A loading ramp for machines has three upright ribs under its tread, each of 5 mm weldable steel. Each rib needs a flange along its lower edge to carry the tension when the ramp bends.

Measured from the hinge axis, along the ramp and down from it:
- The rib's end face is 72 mm behind the axis. The flange starts on it, 30 mm above the axis.
- A corner of 64 mm radius leads to the lower edge, which runs 72 mm below the axis.
- At 2,533 mm the edge turns up by 18.5 degrees, and the flange follows it to 2,834 mm. With the ramp lowered, this last stretch lies flat on the ground.
- The ramp's foot and the lugs for its lifting springs stand on the flange, so it needs a flat face wider than the rib.
- The middle rib stands on the centre line of its flange. Each outer rib is flush with the outer edge of its own, so that nothing juts out from the ramp's side.

Tension: 75 kN in each flange. The ramp lives outdoors. Six flanges a trailer make 1,200 a year.

A strip 60 mm wide and 8 mm thick carries 75,000 / 480 = 156 MPa, less than half the yield of S355. The width gives the foot and the spring lugs a seat, with room for fillet welds on both sides of the middle 5 mm rib. On an outer rib, which is flush with the flange's edge, a fillet fits on the inner side only.

It is one piece from the hinge end to near the tip, so no butt weld lies in the tension zone. The blank is laser-cut and bent twice. The bend at the hinge follows the rib's 64 mm corner, eight times the thickness. The one near the tip has a 20 mm inside radius, two and a half thicknesses, which plate of this grade takes without cracking.

Carrying the strip up the end face ties the rib's edge round the hinge, instead of stopping the flange at the corner.

CAD program (FreeCAD, mm):

```python
"""Rib flange.

x runs along the ramp from the hinge axis and z down from it, so the part is drawn upside down.
"""

import math
import FreeCAD as App
import Part
from FreeCAD import Vector

PLATE = 8
PLATE_R = 20
RAMP_HALF = 80
DROP = 18.5
HINGE_Z = 880
RIB_EDGE = RAMP_HALF - PLATE
RIB_W = 60
TIP_D = 48.3


def sin(angle):
    return math.sin(math.radians(angle))


def cos(angle):
    return math.cos(math.radians(angle))


def ground(x=None, z=None, above=0):
    """The point of a lowered ramp, at its x or z, that lies so far above the ground."""
    high = HINGE_Z - above
    return (x, (high - x * sin(DROP)) / cos(DROP)) if z is None else ((high - z * cos(DROP)) / sin(DROP), z)


def fillet_at(shape, x, z, radius):
    point = Vector(x, 0, z)
    edge = min(shape.Edges, key=lambda e: e.CenterOfMass.distanceToPoint(point))
    return shape.makeFillet(radius, [edge])


TIP = ground(z=TIP_D / 2 - RAMP_HALF, above=TIP_D / 2)
RIB_BACK = [(-RIB_EDGE, RIB_EDGE, 8 * PLATE), (*ground(z=RIB_EDGE, above=PLATE), PLATE_R), ground(TIP[0] - 30, above=PLATE)]
points = [(-RIB_EDGE, -30), *RIB_BACK]
t = PLATE
width = RIB_W

inner = [p[:2] for p in points]
end_x, end_z = inner[-1]
outer = [
    (-RAMP_HALF, -30),
    (-RAMP_HALF, RAMP_HALF),
    ground(z=RAMP_HALF),
    (end_x + t * sin(DROP), end_z + t * cos(DROP)),
]

profile = [Vector(x, -width / 2, z) for x, z in inner + outer[::-1]]
result = Part.Face(Part.makePolygon(profile + profile[:1])).extrude(Vector(0, width, 0))

# concentric bends, inside and outside
for (x, z, r), (outer_x, outer_z) in zip(points[1:-1], outer[1:-1]):
    result = fillet_at(result, x, z, r)
    result = fillet_at(result, outer_x, outer_z, r + t)

Part.show(result)
```
